Keep dust out of a laser head's lens chamber where its focus is set by hand.

The lens cell is moved by two M4 screws that stick out through a slot in the head's side, 5 by 30 mm with round ends. A flat metal slider, 16 by 56 mm, sits under their heads and moves with them by 16 mm. Round the slot the head has a shallow pocket, 12 by 38 mm with 3 mm corners; its floor is 2 mm below the slider's underside.

Fill that gap so that it stays closed at every setting. The slider is moved a few times a day at most, then clamped. Neither grease nor crumbs may reach the lens. One per head, 120 heads a year.

The seal has to fill a 2 mm gap under a part that slides now and then, with very little force to spare. Soft closed-cell foam does that; a rubber sheet would need far more clamping. I take it 3 mm thick, so the slider squeezes it by a third and it still follows small errors in flatness.

The outline fills the pocket, which keeps the foam from being dragged along. Its slot is 6 by 32 mm, a little larger than the one in the head. That leaves a rim of 3 mm at the sides and at the ends.

A slot like the head's, 5 by 30 mm, would be too tight for the screws. They stand 10 mm apart and move by 16 mm, so with their own 4 mm they sweep all of its 30 mm. At both ends of the travel nothing would be left for the squeezed foam, which bulges inward, and a thread that is turned against it can rub off crumbs. The larger slot clears the screws by 1 mm all round, before the foam bulges. At a Poisson's ratio of about 0.3, a squeeze by a third widens the 3 mm rim by 0.3 mm. That leaves 0.7 mm, and still 0.2 mm where a screw leans 0.5 mm over, against the side of the head's slot.

Self-adhesive sheet holds it on the pocket's floor, with no loose glue near the lens. It is laser cut, as 120 a year don't pay for a punching die.

The model, in build123d:

```python
"""Slider gasket."""

from build123d import *

def grid_of(xs, ys):
    return [(x, y) for x in xs for y in ys]


def both(size):
    return (-size, size)


FOCUS = (-9, 7)  # the focusing lens slides in its cell, and two screws clamp it
FOCUS_SCREWS = grid_of((0,), both(5))
FOCUS_SLOT = 5
GASKET = (12, 38, 3)
GASKET_T = 3
FOCUS_STROKE = FOCUS[1] - FOCUS[0]
FOCUS_WAY = (FOCUS_STROKE + 2 * FOCUS_SCREWS[1][1] + 4, FOCUS_SLOT)
GASKET_WAY = (FOCUS_WAY[0] + 2, FOCUS_WAY[1] + 1)  # clears the screws by 1 all round, so that their threads don't rub on the foam

with BuildPart() as gasket:
    with BuildSketch():
        RectangleRounded(*GASKET)
        SlotOverall(*GASKET_WAY, rotation=90, mode=Mode.SUBTRACT)
    extrude(amount=GASKET_T)

result = gasket.part
```
